- Closes the short wing root on each side of a drone's pod and steadies the tubes that the wing plugs onto.
- Datum: the root section's leading edge, on its chord line; positions are given back and up.
- The root's skin is 0.9 mm ASA: 300 mm chord, about 39 mm deep, with a rounded trailing edge 8 mm thick. It widens inward at 3° a side. The part is glued inside its open end.
- Main tube: 25 mm, at 90 back and 5.5 up. It may press up or down with about 200 N.
- Rear rod: 11.8 mm, at 186 back and 5 up.
- Round connector: 10 mm, at 152 back and 4.5 up. The wing's half plugs into it blind.
- A jig holds tubes and rods in line while they are glued.
- Dry inside, -20 to 70 °C; 300 a year.

Everything here lies in one plane, so a flat plate does the job. I cut it by laser from 3 mm birch plywood, which takes glue well and needs no tool. The 200 N from the main tube press on 25 x 3 mm of wood, under 3 MPa.

The outline follows the inside of the skin with 0.15 mm for glue all round at the outer face. The skin's 3° opens that to about 0.3 mm at the inner face, which the glue fills. That holds the thin open end to the wing's shape, so the seam stays even.

The main tube's hole is 25.2 mm and the rear rod's 12.2 mm. The jig sets the line of both, and glue fills the play, so the plate can't force them out of place. The connector's hole is 10.2 mm. I cut no lightening holes.

The part in FreeCAD (millimetres):

```python
"""Stub rib."""

import math
import FreeCAD as App
import Part
from FreeCAD import Vector

BOND = 0.15  # glue line at a skin
PLY = 3
PLAY = 0.2  # of the holes over the main tube and the connector; the 11.8 rear rod has 0.4, as its hole is drawn from a 12 bore
POD_WALL = 0.9
HINGE_Y, TRAIL_Y = -222, -300
STUB_EDGE = 8  # the pod's wing root: thickness of its trailing edge
THICK = {1: 0.085, -1: 0.045}  # crown above and below the chord, as a share of it
AT_HINGE = {1: 14, -1: 5}
HINGE_Z = (AT_HINGE[1] - AT_HINGE[-1]) / 2
SPAR = (-90, 5.5, 25, 23)
REAR_SLEEVE = (-186, 5, 14, 12)
PLUG_Y = -152
PLUG_D = 10


def spaced(start, end, count):
    return [start + (end - start) * k / (count - 1) for k in range(count)]


def curve(points):
    """A spline through these points, with even parameters."""
    spline = Part.BSplineCurve()
    spline.interpolate(Points=points, Parameters=[float(k) for k in range(len(points))])
    return spline.toShape()


def closed(*runs):
    """A closed wire: a spline through each run of points, and lines from run to run."""
    edges = []
    for run, after in zip(runs, runs[1:] + runs[:1]):
        edges.append(curve(run))
        if (run[-1] - after[0]).Length > 1e-6:
            edges.append(Part.LineSegment(run[-1], after[0]).toShape())
    return Part.Wire(edges)


def foil(s):
    """Half thickness of a four-digit aerofoil at share s of its chord; 1 at the crown."""
    return 2.969 * math.sqrt(s) - 1.26 * s - 3.516 * s**2 + 2.843 * s**3 - 1.015 * s**4


def flank(lead, hinge, trail, thick, at_hinge, depth=0.0, count=15):
    """(y, height) along one side of an aerofoil from its nose to the hinge line, that deep under the skin."""
    chord = lead - trail
    knee = (lead - hinge) / chord

    def point(u):
        s = u * u
        return Vector(lead - s * chord, math.copysign(thick * chord * foil(s), u) + (at_hinge - thick * chord * foil(knee)) * (s / knee) ** 2, 0)

    points = []
    for u in spaced(0, math.sqrt(knee), count):
        way = point(u + 1e-4) - point(u - 1e-4)
        way.normalize()
        points.append(point(u) + Vector(-way.y, way.x, 0) * depth)
    points[-1] += way * ((hinge - points[-1].x) / way.x)
    return [(p.x, p.y if k else 0) for k, p in enumerate(points)]


def stub_foil(depth):
    """The wing's root section, which flares into the pod underneath; its trailing edge is round"""
    runs = {s: [Vector(0, y, s * z) for y, z in flank(0, HINGE_Y, TRAIL_Y, THICK[s], AT_HINGE[s], depth)] for s in (1, -1)}
    r = STUB_EDGE / 2
    edge = [Vector(0, TRAIL_Y + r, 0) + Vector(0, *polar(r - depth, a)) for a in spaced(98, 268, 9)]
    return closed(runs[1], edge, runs[-1][::-1])


def holes(d, places):
    return [Part.makeCylinder(d / 2, PLY, Vector(-PLY / 2, y, z), Vector(1, 0, 0)) for y, z in places]


def polar(r, angle):
    return r * math.cos(math.radians(angle)), r * math.sin(math.radians(angle))


def plate_along(outline, cuts):
    """A plywood plate that stands fore and aft, about x = 0."""
    plate = outline.translated(Vector(-PLY / 2, 0, 0)).extrude(Vector(PLY, 0, 0))
    return plate.cut(cuts)


def wing_tube_holes(*tubes, wall=True):
    return [holes((outside if wall else inside) + PLAY, [(y, z)])[0] for y, z, outside, inside in tubes]


outline = Part.Face(stub_foil(POD_WALL + BOND))

result = plate_along(outline, [*wing_tube_holes(SPAR), *wing_tube_holes(REAR_SLEEVE, wall=False), *holes(PLUG_D + PLAY, [(PLUG_Y, HINGE_Z)])])
Part.show(result)
```
